Pupils' fingers must stay out of a robot's wheel belt, and this guard covers it from outside. The origin is the wheel's axle, on the outer face of a 4 mm mounting plate; x runs forward, z up. The 9 mm belt starts 6.5 mm behind that face, and the tyre lies 18 mm behind it. Another plate stands 65 mm behind that face, and the space between the two is open above and below. A 56.4 mm square motor stands out of the plate at (-152, 63). An 88 mm drum, from 17 to 38 mm behind the plate's outer face, encloses the motor's pulley. The plate is rounded at 47.2 mm about the motor, 13.2 mm about (-137, -10) and 23.2 mm about the axle, is hollowed at 16.8 mm about (-92, 40), and runs on rearward as a 44 mm strip under another cover. It has M3 threads at (-145, 7) and (-90, 0). A belt tensioner's M5 hexagon head, 8 mm across flats, slides 7 mm at 45° about (-137, -9), and must not turn while a spanner works behind the plate. An idler's M5 button head, 9.5 mm across and 2.75 mm high, stands on the plate at (-131, 22). A 14 mm cable passage lies at (-120, -2). A 2 mm acrylic inlay with lit arrows covers the front. Their light board, 24 mm high, lies on the plate at the axle's height, from x = -72 to 10. 100 a year.

The guard is a 228 mm tray with a curved rim and pockets on both faces. At 100 a year I sinter it in PA12 and paint it.

A 2.5 mm skirt follows the plate's edge with 0.3 mm of play and reaches 22 mm behind its face, past the whole belt and 5 mm over the motor's drum. At the tyre it curves back to 14 mm, which still covers all but the last 1.5 mm of the belt's width. The curve stays 4 mm clear of the tyre; a level edge at 14 mm would leave 8 mm at the tyre's rounded shoulder, right beside the belt. Where the plate runs on rearward, the skirt is cut away square. A 90 mm opening lets the motor through.

The skirt can't close the belt from behind, or from the rear where it is cut away. Between motor and tyre, 43 mm lies free from its edge to the next plate, and a pupil's fingers can reach through it to the belt and its idlers. This guard goes on from outside, with the plate between, so it can't carry a cover there. The drum goes on from behind, and I ask its designer to add a 2 mm wall that runs from the drum round the idlers and passes 3 mm from the tyre. Behind the drum, 27 mm lies free to the next plate, so the wall must also cross the drum's back, above the idlers, and close on itself. The wall stands 1 mm inside my skirt, from 18 to 59 mm behind the plate's outer face; where the skirt is cut away, it steps 3 mm outward, to clear the tensioner's idler at the tight end of its slide, and reaches the plate. Tensioner and cables stay inside it, so it needs no slot or shutter. The 6 mm left at the next plate lets a spanner in but no finger, and is over 40 mm from the belt. Until the drum has this wall, fingers can still reach the belt, and the robot must not run among pupils.

The front is 7 mm thick, with a recess 2.5 mm deep for the inlay. Both M3 screws sit on a 2 mm floor under it, so the inlay hides them. A long opening lets the arrows' light through.

Behind the inlay, an 8.3 mm groove lies along the tensioner's path. It holds the 8 mm head by its flats, so a technician can set the belt with this guard in place. The cable passage is 16 mm, widened to 19 at the front for a grommet's lip.

The model, in FreeCAD:

```python
"""Near guard, drawn where it sits on the robot: the wheel's axle is at (195, 50) and the plate's outer face at Z = 179. X runs forward, Y up and Z outward."""

import math
import FreeCAD as App
import Part
from FreeCAD import Vector


def polar(r, angle, about=(0, 0)):
    return (about[0] + r * math.cos(math.radians(angle)), about[1] + r * math.sin(math.radians(angle)))


CLEAR = {2: 2.4, 3: 3.4, 4: 4.5, 5: 5.5}
WHEEL_R, WHEELBASE = 50, 250
OMNI = (-55, WHEEL_R)
DRIVE = (OMNI[0] + WHEELBASE, WHEEL_R)
MOTOR = (43, 113)
RING_R, RING_BORE_R, GUARD_HALF, KNEE, KNEE_R, GUARD_WALL = 50, 45, 26, (58, 40), 16, 2.5
SKIRT_ENDS, GROOVE_MOUTH = (13, 50.5), 6.5  # x where the guard's skirt ends square, over and under the plate's rearward strip; half the tension groove's opening
BAR_HALF = 25
INLAY_HALF = 18
OUTER_PLATE = (175, 179)
GUARD = (157, 186)
TYRE_OUT, TYRE_WIDE, TYRE_GAP = 149, 24, 4
INLAY_OUT = 183.5
POD_CABLE, GROMMET_BORE, GROMMET_HOLE = (75, 48), 14, 17  # the motor lead's plug passes through
IDLERS = [(58, 41), (64, 72)]
IDLER_WAY = 45
IDLER_SLOT = [polar(end, IDLER_WAY, IDLERS[0]) for end in (-3, 4)]  # the first idler, a toothed one, lies in slots and tensions the belt; the second runs on its back
GUARD_SCREWS = [(50, 57), (105, WHEEL_R)]
LIGHT_BOARD_X = (-72, 10)


def block(x0, x1, y0, y1, z0, z1):
    return Part.makeBox(x1 - x0, y1 - y0, z1 - z0, Vector(x0, y0, z0))


def rounds(d, start, end, at=(0, 0)):
    return Part.makeCylinder(d / 2, end - start, Vector(at[0], at[1], start))


def prism(face, start, end):
    return face.translated(Vector(0, 0, start)).extrude(Vector(0, 0, end - start))


def wrap(*wheels):
    """What a band encloses that runs anticlockwise round (centre, radius) in turn; a negative radius presses on its back."""
    spans = []
    for (a, ra), (b, rb) in zip(wheels, [*wheels[1:], wheels[0]]):
        normal = math.degrees(math.atan2(b[1] - a[1], b[0] - a[0]) - math.acos((ra - rb) / math.dist(a, b)))
        spans.append((Vector(*polar(ra, normal, a), 0), Vector(*polar(rb, normal, b), 0), normal))
    edges = []
    for (start, end, normal), following, (centre, r) in zip(spans, [*spans[1:], spans[0]], [*wheels[1:], wheels[0]]):
        turn = (following[2] - normal) % 360 if r > 0 else -((normal - following[2]) % 360)
        middle = Vector(*polar(r, normal + turn / 2, centre), 0)
        edges.append(Part.LineSegment(start, end).toShape())
        edges.append(Part.Arc(end, middle, following[0]).toShape())
    return Part.Face(Part.Wire(edges))


def slot(a, b, wide):
    return wrap((a, wide / 2), (b, wide / 2))


def top_edges(shape):
    top = shape.BoundBox.ZMax
    return [e for e in shape.Edges if abs(e.CenterOfMass.z - top) < 0.01]


def guard_outline(inset=0):
    return wrap((MOTOR, RING_R - inset), (KNEE, KNEE_R - inset), (DRIVE, GUARD_HALF - inset), ((MOTOR[0] + 60, WHEEL_R + GUARD_HALF + 14), -14 - inset))


def inlay_outline(inset=0):
    low, high = WHEEL_R - INLAY_HALF, WHEEL_R + INLAY_HALF
    return wrap(((KNEE[0] - 19, high - 6), 4 - inset), ((KNEE[0] + 6, low + 9), 9 - inset), ((DRIVE[0] + 2, WHEEL_R), INLAY_HALF - inset))


def tyre_room():
    """The tyre with its round shoulder, and the gap that the skirt keeps from it."""
    p = rounds(2 * (WHEEL_R + TYRE_GAP), TYRE_OUT - TYRE_WIDE / 2, TYRE_OUT + TYRE_WIDE / 2 + TYRE_GAP, DRIVE)
    return p.makeFillet(TYRE_WIDE / 2 + TYRE_GAP, top_edges(p))


def make_near_guard():
    groove = [polar(more, IDLER_WAY, end) for more, end in zip((-1.2, 1.2), IDLER_SLOT)]
    p = prism(guard_outline(), *GUARD)
    p = p.makeFillet(3, top_edges(p))
    p = p.cut(prism(guard_outline(GUARD_WALL), GUARD[0], OUTER_PLATE[1]))
    p = p.cut(prism(slot(OMNI, (KNEE[0] + 10, WHEEL_R), 2 * (BAR_HALF - GUARD_WALL)), GUARD[0], OUTER_PLATE[1]))
    p = p.cut(block(*SKIRT_ENDS, 0, WHEEL_R + BAR_HALF, GUARD[0], OUTER_PLATE[1]))
    p = p.cut(tyre_room())
    p = p.cut(rounds(2 * RING_BORE_R, *GUARD, MOTOR))
    p = p.cut(prism(inlay_outline(), INLAY_OUT, GUARD[1]))
    p = p.cut(prism(inlay_outline(2), OUTER_PLATE[1] + 2, INLAY_OUT))
    p = p.cut(prism(slot((DRIVE[0] + LIGHT_BOARD_X[0] + 6, WHEEL_R), (DRIVE[0] + 2, WHEEL_R), 2 * INLAY_HALF - 5), *GUARD))
    p = p.fuse(prism(slot(*IDLER_SLOT, 14), OUTER_PLATE[1], INLAY_OUT)).removeSplitter()
    for at in GUARD_SCREWS:
        p = p.cut(rounds(CLEAR[3], *GUARD, at))
    p = p.cut(rounds(GROMMET_HOLE + 2, INLAY_OUT - 2, GUARD[1], POD_CABLE))
    p = p.cut(rounds(GROMMET_BORE + 2, *GUARD, POD_CABLE))
    p = p.cut(rounds(11, OUTER_PLATE[1], OUTER_PLATE[1] + 3.2, IDLERS[1]))
    # This groove keeps the tension screw's head from turning, so that a spanner behind the plate frees the idler with this guard on
    p = p.cut(prism(slot(*groove, 8.3), OUTER_PLATE[1], INLAY_OUT))
    p = p.cut(block(groove[1][0], POD_CABLE[0], POD_CABLE[1] - GROOVE_MOUTH, POD_CABLE[1] + GROOVE_MOUTH, INLAY_OUT - 2, INLAY_OUT))  # it opens into the recess of the grommet's lip
    return p.removeSplitter()


result = make_near_guard()
Part.show(result)
```
